- Small gear on each motor of a toy quadcopter; it drives the rotor's gear wheel.
- Datum: the motor's front face, distances out along its shaft.
- Shaft: 1.0 mm, knurled, 5 mm long. The gear goes on from the free end.
- Mating wheel: acetal, 65 teeth, module 0.3, 20 degrees, profile shift -0.4, teeth thinned by 0.08 mm. Centres 11.1 mm, give or take 0.1.
- The wheel's teeth lie from 1.5 to 3.5 mm, and move 0.3 mm toward the motor in flight.
- Room: from 0.8 mm (motor seat) to 4.7 mm (gear case floor).
- Duty: 0.82 mN m at 37,500 rpm; up to 3.7 mN m for 0.2 s when the rotor jams.
- 800,000 a year.

Centres of 11.1 mm at module 0.3 leave 9 teeth beside the wheel's 65. So few teeth would be badly undercut, so the profile is shifted by +0.4, which matches the wheel's -0.4 and keeps the centres standard. The tip circle is 3.5 mm.

It is moulded in nylon, which runs better against acetal than acetal on itself, and is tough enough for a press fit. The 0.98 mm bore grips the knurl, and 0.57 mm of plastic is left between bore and tooth root. A cone at the motor end leads the shaft in.

The face is 3 mm wide, from 1.0 to 4.0 mm off the motor. It overlaps the wheel by 0.5 mm at each end, so the 0.3 mm of float never shortens the contact. In a jam a tooth carries 3.7 / 1.35 = 2.7 N. The teeth are thinned by only 0.01 mm; the wheel's teeth, which each mesh seven times less often, give up the backlash.

The model, in CadQuery:

```python
"""Pinion. z = 0 is the end away from the motor, 4.0 mm out from the motor's front face; z runs toward the motor."""

from math import acos, cos, degrees, pi, radians, sin, tan
import cadquery as cq

LEAD_IN = 0.35
MODULE = 0.3
PINION_TEETH = 9
SHIFT = 0.4
PRESSURE_ANGLE = 20
PINION_THINNED = 0.01
PINION_W = 3
PINION_BORE = 0.98


def polar(r, angle):
    return r * cos(radians(angle)), r * sin(radians(angle))


def gear_outline(teeth, shift, thinned, first):
    """Involute teeth, the first one pointing along the angle first."""
    pitch_r, pressure = MODULE * teeth / 2, radians(PRESSURE_ANGLE)
    base_r, tip_r, root_r = pitch_r * cos(pressure), pitch_r + MODULE * (0.95 + shift), pitch_r - MODULE * (1.35 - shift)
    thick = MODULE * (pi / 2 + 2 * shift * tan(pressure)) - thinned

    def half_angle(r):
        roll = acos(min(base_r / r, 1))
        return degrees(thick / 2 / pitch_r + tan(pressure) - pressure - tan(roll) + roll)

    middle_r = (base_r + tip_r) / 2
    outline = cq.Workplane("XY").moveTo(*polar(root_r, first - half_angle(base_r)))
    for k in range(teeth):
        middle = first + k * 360 / teeth
        if k > 0:
            outline = outline.lineTo(*polar(root_r, middle - half_angle(base_r)))
        outline = (
            outline
            .lineTo(*polar(base_r, middle - half_angle(base_r)))
            .threePointArc(polar(middle_r, middle - half_angle(middle_r)), polar(tip_r, middle - half_angle(tip_r)))
            .lineTo(*polar(tip_r, middle + half_angle(tip_r)))
            .threePointArc(polar(middle_r, middle + half_angle(middle_r)), polar(base_r, middle + half_angle(base_r)))
            .lineTo(*polar(root_r, middle + half_angle(base_r)))
        )
    return outline.close()


lead_in_r = (PINION_BORE - 0.1) / 2
lead_in = cq.Solid.makeCone(
    lead_in_r, lead_in_r + LEAD_IN * tan(radians(30)), LEAD_IN, pnt=cq.Vector(0, 0, PINION_W - LEAD_IN)
)

result = (
    gear_outline(PINION_TEETH, SHIFT, PINION_THINNED, 0)
    .extrude(PINION_W)
    .faces(">Z").workplane(origin=(0, 0, 0))
    .hole(PINION_BORE)
    .cut(cq.Workplane(obj=lead_in))
)
```
